This is the operator's half of the casing round a milking robot's tower and base. Coordinates are x along the stall and height above the deck; depth is measured from the joint with the other half.

- The other half's rim runs up from (−470, 0) by (−470, 870) and (−122, 870) to (−122, 1995), and down from (610, 1872) by (610, 1065), (1165, 960), (1185, 660) and (1310, 540) to (1310, 0). Its corners have radii of 60 and 80 on the way up, and 80, 110, 150 and 150 on the way down.
- Bosses tapped M6 end at depth 122: x 20 and 470 at heights 1030, 1260, 1490 and 1720; also (−330, 795), (850, 580), (1120, 550).
- A front panel's M6 posts stand at (−50, 950), (535, 855), (535, 1440), (−50, 1535); a cable passes at (245, 1560).
- A cap laps the top by 25, above a line falling 9.5° from (−122, 1970); its M5 screws are at x −30, 245, 520.
- A 60.3 tube enters at the joint, at (−122, 1290) and (−378, 870).
- Mechanics reach equipment behind it: up to height 700 at x −300, 500 at x 820 and 250 at x 1200.
- A foot plate 5 thick lies on the deck from x −370 to 1225, at depths from 107 to 182, and so passes out through the face.
- A removable cover, without a seal, goes over the access opening. The keeper for its latch is welded on the face at (−214, 806).
- Hosed daily. 300 a year.

The casing must be smooth, tight and easy to hose. A folded and welded box would have long seams to grind on every corner of this stepped outline. I draw it in one piece from 3 mm stainless 304 by hydroforming, which needs one die and not a matched pair; that suits 300 a year.

The process asks for round shapes. The front edge has a 50 mm radius, the outline's corners 60 to 150 mm, and the sides 2° of draft. The blank is drawn 90 mm past the deck and trimmed there, so the lower end is open. So is the top, which is drawn at least 85 mm too high and cut 25 mm above the cap's line.

At 125 mm depth the inside of the face meets the bosses. Fifteen 6.6 mm holes take the M6 screws, and a 30 mm hole the cable. A large opening with rounded corners gives access to the equipment. It runs down to the deck and clears the foot plate by 10 mm at each end. Left sharp, its edges would cut the hands that reach through, so they are ground to a 0.3 mm bevel at 45°, on the face and behind it. The top edge, which hands meet when the cap is off, is ground likewise; the model leaves that small bevel out. The opening's cover has no seal, so the casing isn't tight there, and hose water will get in past the cover's rim: all electrical equipment behind it must be rated IPX5, against water jets. The rim is trimmed 0.25 mm short of the joint and 0.5 mm above the deck, for sealant. Half-round notches fit the tube.

The model, in CadQuery:

```python
"""Operator shell, lying on its joint: y is the height above the deck, and z the depth from the joint."""

import math
import cadquery as cq

GAUGE11 = 3.04
EDGE_BREAK = 0.3  # ground at 45 degrees on the cut edges that a hand can meet; the top edge's isn't drawn
HOOP = (60.3, 3.9)
CLEAR = {3: 3.4, 4: 4.5, 5: 5.5, 6: 6.6, 8: 9, 10: 11, 12: 13.5}  # ISO 273 medium
SHELL_DEPTH = 125
SHELL_EDGE = 50
SHELL_DRAFT = 2
TOWER_X, SEAM, SEAM_SLOPE, CAP_LAP, FRONT_SHOULDER = (-122, 610), 1970, 9.5, 25, 870
MODULE = [(-470, -90, 80), (1310, -90, 80), (1310, 540, 150), (1185, 660, 150), (1165, 960, 110), (TOWER_X[1], 1065, 80), (TOWER_X[1], 1960, 70), (TOWER_X[0], 2080, 70), (TOWER_X[0], FRONT_SHOULDER, 80), (-470, FRONT_SHOULDER, 60)]
SERVICE_OPENING = [(-380, -10), (1235, -10), (1235, 300, 250), (1100, 515, 150), (820, 540, 300), (530, 680, 300), (150, 695, 500), (-380, 790, 130)]
CAP_SCREW_X = (-30, 245, 520)
BADGE_SCREWS = [(-50, 950), (535, 855), (535, 1440), (-50, 1535)]
SHELL_SCREWS = [*[(x, z) for x in (20, 470) for z in (1030, 1260, 1490, 1720)], (-330, 795), (850, 580), (1120, 550)]
SEAL_GAP = 0.5  # at trimmed rims, closed with sealant
FRONT_HOOP = [(TOWER_X[0] + 12, 0, 1290), (-378, 0, 1290, 130), (-378, 0, FRONT_SHOULDER - 12)]
BADGE_CONDUIT = (245, 1560)


def inset(corners, by):
    """Anticlockwise corners (x, y, radius) with every side moved inward."""
    points, moved = [cq.Vector(*c[:2]) for c in corners], []
    for k, (p, corner) in enumerate(zip(points, corners)):
        a, b = (p - points[k - 1]).normalized(), (points[(k + 1) % len(points)] - p).normalized()
        turn = a.cross(b).z
        p = p + (b - a) * (by / turn)
        radius = corner[2] if len(corner) > 2 else 0
        moved.append((p.x, p.y, radius and radius - math.copysign(1, turn) * by))
    return moved


def rounded(before, corner, after, radius):
    """Start, middle and end of the arc that rounds a corner."""
    a, b = (corner - before).normalized(), (after - corner).normalized()
    half = a.getAngle(b) / 2
    reach = radius * math.tan(half)
    return corner - a * reach, corner + (b - a).normalized() * (radius / math.cos(half) - radius), corner + b * reach


def outline(corners, height=0):
    """A closed wire through corners (x, y) or (x, y, radius), at a height over the joint."""
    points = [cq.Vector(*c[:2]) for c in corners]
    sketch = cq.Workplane("XY", origin=(0, 0, height))
    for k, (p, corner) in enumerate(zip(points, corners)):
        radius = corner[2] if len(corner) > 2 else 0
        start, *arc = rounded(points[k - 1], p, points[(k + 1) % len(points)], radius) if radius else (p,)
        sketch = sketch.lineTo(start.x, start.y) if k else sketch.moveTo(start.x, start.y)
        if arc:
            sketch = sketch.threePointArc(*[(v.x, v.y) for v in arc])
    return sketch.close()


def pan(corners, depth, edge, draft, wall=0, below=0):
    """The body of a drawn or formed shell, open at z = 0; with a wall, the room inside it."""
    angle = math.radians(draft)
    rims = [outline(inset(corners, wall / math.cos(angle) + z * math.tan(angle)), z).val() for z in (-below, depth - wall)]
    body = cq.Workplane(obj=cq.Solid.makeLoft(rims, True))
    return body.faces(">Z").edges().fillet(edge - wall) if edge else body


def seam_at(x):
    return SEAM - (x - TOWER_X[0]) * math.tan(math.radians(SEAM_SLOPE))


def module_body(wall=0, below=0):
    return pan(MODULE, SHELL_DEPTH, SHELL_EDGE, SHELL_DRAFT, wall, below)


# A hydroformed shell, trimmed at the deck and at the other shell
shell = module_body().cut(module_body(GAUGE11, 5))
shell = shell.intersect(
    cq.Workplane("XY", origin=(0, SEAL_GAP, SEAL_GAP / 2)).box(4000, 4000, 200, centered=(True, False, False))
)

# Round the ends of the front hoop
shell = shell.cut(
    cq.Workplane("YZ", origin=(FRONT_HOOP[0][0], FRONT_HOOP[0][2], 0)).circle((HOOP[0] + 0.2) / 2).extrude(-20)
)
shell = shell.cut(
    cq.Workplane("XZ", origin=(FRONT_HOOP[-1][0], FRONT_HOOP[-1][2], 0)).circle((HOOP[0] + 0.2) / 2).extrude(-20)
)

# Under the cap
shell = shell.cut(
    cq.Workplane("XY", origin=(0, 0, -10))
    .polyline([(x, seam_at(x) + z) for x, z in ((-300, CAP_LAP), (800, CAP_LAP), (800, 400), (-300, 400))])
    .close()
    .extrude(210)
)

# Service opening
shell = shell.cut(outline(SERVICE_OPENING, 60).extrude(140))
for z, draft in ((SHELL_DEPTH - EDGE_BREAK, -45), (SHELL_DEPTH - GAUGE11 + EDGE_BREAK, 45)):  # bevels, outside and inside
    shell = shell.cut(pan(SERVICE_OPENING, 1, 0, draft, below=1).translate((0, 0, z)))

# Screw holes and the badge's conduit
shell = (
    shell.copyWorkplane(cq.Workplane("XY", origin=(0, 0, SHELL_DEPTH)))
    .pushPoints([(x, seam_at(x) + CAP_LAP / 2) for x in CAP_SCREW_X])
    .hole(5)
    .pushPoints(SHELL_SCREWS + BADGE_SCREWS)
    .hole(CLEAR[6])
    .pushPoints([BADGE_CONDUIT])
    .hole(30)
)

result = shell
```
